This piece closes the front of a mapping drone's foam body and is the first thing to hit an obstacle. Dimensions are from the body's axis and from the seam, a flat face square to it.
- At the seam the body is 108 mm wide and reaches 48 mm above the axis and 47 mm below. The outside must run on smoothly from there.
- The body has a round bore of 56.2 mm on the axis, at least 14 mm deep. Below it a notch, 12.3 mm wide at its floor, reaches 32.3 mm below the axis and about 13 mm back.
- The cap must not go on turned, since its outline is not round.
- At most 60 mm may stand ahead of the seam.
- The aircraft weighs 2.7 kg and cruises at 13 m/s.
- Tools have two parts and no side cores. 1,000 are needed a year.

A nose that meets obstacles should crush before the body does, so it is bead foam, steam-chest moulded, and a cheap piece to lose. It spares the body only in slow knocks. The 190 cm³ of foam ahead of the seam take up about 40 J at most, at 0.2 J/cm³ for beads moulded to 35 g/l, which is a head-on hit at some 5 m/s. At cruise the aircraft brings 228 J, and the body behind the cap is crushed too. It continues the body's outline and rounds off to a blunt end 49 mm ahead of the seam.

A 56 mm spigot, 12 mm long, plugs into the bore and gives the glue a wall as well as a face. A key 12 mm wide stands 4 mm proud underneath and drops into the notch, so the cap fits one way only. One degree of taper lets the spigot leave the mould.

From the back a tapered hollow, 38 mm across at its mouth, runs 40 mm in. It brings the steamed core close to the middle of a thick piece and leaves 21 mm of solid foam at the tip. Everything draws along the axis, so two mould halves are enough.

The part in CadQuery (millimetres):

```python
"""Nose cap. y runs forward along the axis of the body (the pod) and z up; the seam lies at y = 522."""

import math
import cadquery as cq

TAIL_Y, NOSE_SEAM, NOSE_Y = 30, 522, 571
POD_WIDEST_Y, TAIL_R, NOSE_FLAT = 285, 41, 0.1
# Half width, height above and depth below the axis, at the widest section; each with the fullness of its line fore and aft (2 is an ellipse)
POD = [(95, 2.1, 1.8), (78, 2.5, 1.7), (68, 3.5, 2.8)]
POD_FULLNESS = (2.2, 2.7)  # of the widest section, above and below
NOSE_STATIONS = 7
NOSE_SPIGOT_D, NOSE_SPIGOT, NOSE_HOLLOW_D, NOSE_HOLLOW = 56, 12, 38, 28
NOSE_KEY = (12, 4)


def pod_stations(y0, y1, count):
    """Stations that close up toward both ends of the pod, where it curves most."""
    reach = NOSE_Y - POD_WIDEST_Y
    first, last = (math.asin((y - POD_WIDEST_Y) / reach) for y in (y0, y1))
    return [POD_WIDEST_Y + reach * math.sin(first + (last - first) * k / (count - 1)) for k in range(count)]


def pod_edge(y, side):
    """The upper (1) or lower (-1) outline of the pod's section at y."""
    ahead = y > POD_WIDEST_Y
    s = (y - POD_WIDEST_Y) / ((NOSE_Y if ahead else TAIL_Y) - POD_WIDEST_Y)
    half, above, below = (size * math.sqrt(1 - s ** fore if ahead else 1 - (1 - (TAIL_R / size) ** 2) * s ** aft) for size, fore, aft in POD)
    high, full = above if side > 0 else below, 2 + (POD_FULLNESS[side < 0] - 2) * (1 - s ** 4)
    high, step = side * high, math.pi / 12
    points = []
    for k in range(13):
        c, s = math.cos(k * step), abs(math.sin(k * step))
        r = (abs(c) ** full + s ** full) ** (-1 / full)
        points.append(cq.Vector(side * half * r * c, y, high * r * s))
    ends = [cq.Vector(0, 0, high * step), cq.Vector(0, 0, -high * step)]
    return cq.Edge.makeSpline(points, tangents=ends, parameters=list(range(13)), scale=False)


def spigot_outline(workplane, inset):
    """The round spigot with its key below, drawn in by inset."""
    r, w = NOSE_SPIGOT_D / 2 - inset, NOSE_KEY[0] / 2 - inset
    bottom, root = -r - NOSE_KEY[1], -math.sqrt(r ** 2 - w ** 2)
    return (
        workplane.moveTo(w, root)
        .threePointArc((0, r), (-w, root))
        .lineTo(-w, bottom)
        .lineTo(w, bottom)
        .close()
    )


sections = [
    cq.Wire.assembleEdges([pod_edge(y, 1), pod_edge(y, -1)])
    for y in pod_stations(NOSE_SEAM, NOSE_Y - NOSE_FLAT, NOSE_STATIONS)
]
cap = cq.Workplane(obj=cq.Solid.makeLoft(sections))

spigot = spigot_outline(cq.Workplane("XZ", origin=(0, NOSE_SEAM, 0)), 0)
spigot = spigot_outline(spigot.workplane(offset=NOSE_SPIGOT), NOSE_SPIGOT * math.tan(math.radians(1))).loft()

hollow = (
    cq.Workplane("ZX", origin=(0, NOSE_SEAM - NOSE_SPIGOT, 0))
    .circle(NOSE_HOLLOW_D / 2)
    .extrude(NOSE_SPIGOT + NOSE_HOLLOW, taper=10)
)

result = cap.union(spigot).cut(hollow)
```
